- The front footing of a weight bench. One leg stands on it, and it keeps the bench from rocking sideways.
- Datum: the floor point under the leg's centre. The leg is 34.9 mm square steel tube and ends 34.9 mm above the floor.
- The two rear feet have their outer edges 333 mm either side of the centre line; their front ends are 894 mm behind the datum.
- The seat is 270 mm wide, with its middle 159 mm behind the datum. A user sitting at its side edge must not tip the bench.
- The user's own feet stand on both sides: stay within 300 mm overall.
- Load: 1,400 N down the leg, which an uneven floor may put on one end.
- Indoors, on hard floors or carpet. 20,000 a year.

Length is the main choice here. The bench tips about a line from the front corner of this foot to the front of a rear foot. With a foot 222 mm long, that line passes the middle of the seat about 154 mm off centre, outside the seat's edge at 135 mm. A foot under about 175 mm would bring it inside. Going longer only takes room from the user's feet.

The height is given, so I use 34.9 mm square tube in S235, laid across the bench with the leg welded to its middle. With all 1,400 N on one end, 93.5 mm from the leg's face, the moment is 131 N m. A 1.2 mm wall then sees about 77 MPa, so nothing heavier is needed.

The tube is sawn square at both ends, which take standard push-in plugs. It has no holes. It is powder coated together with the leg.

The part in CadQuery (millimetres):

```python
"""Front foot, drawn standing on end: the origin is the centre of its lower end and z runs along the tube.
In the bench it lies across, with its middle over the brief's datum and its underside on the floor."""

import cadquery as cq

INCH = 25.4
TUBE, CORNER = 1.375 * INCH, 2.4  # square frame tube
WALL = 1.2
FRONT_FOOT = 222


def square_bar(size, corner, length):
    return (
        cq.Workplane("XY")
        .rect(size, size)
        .extrude(length)
        .edges("|Z")
        .fillet(corner)
    )


outside = square_bar(TUBE, CORNER, FRONT_FOOT)
bore = square_bar(TUBE - 2 * WALL, CORNER - WALL, FRONT_FOOT)

result = outside.cut(bore)
```
